In a drone motor this piece joins the spinning bell to two bearings and centres the propeller. Heights are along its axis from the arm's centreline.
- Bearings 6900, 10 bore and 6 wide, from z = 17 and z = 37, with a spacer between the inner rings and a 1 mm shim on the outer side of each.
- A standard 10 x 1 circlip below the lower shim must carry the thrust, 100 N upward, and leave 0.1 mm of end play.
- Bell: 10.5 bore from z = 44 to 53, its upper edge chamfered 0.4, then a recess 13.2 across up to z = 54.5. It pushes the shaft upward.
- Propeller hub: seats at z = 54.5, with a 6 mm centring bore 3.5 deep, countersunk at 90° to 7 mm across at its mouth.
- Fixed floor at z = 13.
- Speed up to 6,000 rpm, rain, the odd blade strike.

1,440 a year.

Bearing seats on a part that gets rained on and knocked call for a hard stainless steel, so I take 420. It is turned with stock on its seats, hardened, then ground.

The journal is 10.005 mm, a light press in the inner rings. The seat in the bell is 10.53 mm, a 0.03 mm press. Since it is the larger, the journal passes freely through the bell and only the last 7.3 mm has to be pressed.

No grinding wheel can leave a sharp corner between this seat and the head, so the corner has a radius of 0.3 mm, which clears the bell's 0.4 mm chamfer.

A head 13 mm across sits in the bell's recess. Thrust goes from the bell into this head, down the shaft, and through the circlip and shim to the lower bearing. The circlip's groove is 9.6 mm at its root and 1.1 mm wide, placed for 0.1 mm of end play.

The head stops 0.1 mm below the hub's seat, so the hub rests on the bell alone. A 5.95 mm nose stands 3 mm into the hub and centres it. The lower end, at z = 13.5, clears the floor by 0.5 mm.

CAD program (build123d, mm):

```python
"""Motor shaft."""

from build123d import *

FIT = 0.05  # play of the nose in the hub's bore
PRESS = 0.03  # interference in a reamed seat
BEARING_BORE = 10
BEARING_W = 6
BEARING_ZS = (17, 37)
BEARING_GRIP = 0.005
SHIM_T = 1
END_PLAY = 0.1
CLIP_T, CLIP_ROOT, CLIP_SLOT = 1, 9.6, 1.1  # DIN 471 10 x 1
BELL_CEILING = BEARING_ZS[1] + BEARING_W + SHIM_T
BOSS_Z = 54.5
SHAFT_LOW, SHAFT_SEAT_D, SHAFT_HEAD_D, SHAFT_HEAD_T, SHAFT_NOSE_D, SHAFT_NOSE_H = 13.5, 10.5, 13, 1.5, 6, 3
SHAFT_CORNER = 0.3  # radius that the grinding wheel leaves under the head; it clears the bell's 0.4 chamfer


def turned(points, axis=Axis.Z):
    """A solid of revolution from its half section, as (radius, place along the axis)."""
    with BuildPart() as solid:
        with BuildSketch(Plane.XZ):
            with BuildLine():
                Polyline(*(points if axis == Axis.Z else [p[::-1] for p in points]), close=True)
            make_face()
        revolve(axis=axis)
    return solid.part


def shaft_profile():
    """The shaft from its lower end up, as (radius, z): circlip groove, bearing seats, press seat, head, and the hub's pilot."""
    r, tight, nose = (BEARING_BORE + BEARING_GRIP) / 2, (SHAFT_SEAT_D + PRESS) / 2, (SHAFT_NOSE_D - FIT) / 2
    groove, under, top = BEARING_ZS[0] - SHIM_T - END_PLAY, BOSS_Z - SHAFT_HEAD_T, BOSS_Z + SHAFT_NOSE_H
    return [(r - 0.3, SHAFT_LOW), (r, SHAFT_LOW + 0.3), (r, groove - CLIP_T), (CLIP_ROOT / 2, groove - CLIP_T), (CLIP_ROOT / 2, groove - CLIP_T + CLIP_SLOT), (r, groove - CLIP_T + CLIP_SLOT),
            (r, BELL_CEILING + 0.5), (tight, BELL_CEILING + 1.3), (tight, under), (SHAFT_HEAD_D / 2, under), (SHAFT_HEAD_D / 2, BOSS_Z - 0.1),
            (nose + 0.4, BOSS_Z - 0.1), (nose, BOSS_Z + 0.3), (nose, top - 0.5), (nose - 0.5, top)]


profile = shaft_profile()

with BuildPart() as shaft:
    add(turned([(0, profile[0][1]), *profile, (0, profile[-1][1])]))
    under = BOSS_Z - SHAFT_HEAD_T
    fillet(shaft.edges().filter_by(GeomType.CIRCLE).filter_by_position(Axis.Z, under - 0.01, under + 0.01).sort_by(SortBy.RADIUS)[0], SHAFT_CORNER)

result = shaft.part
```
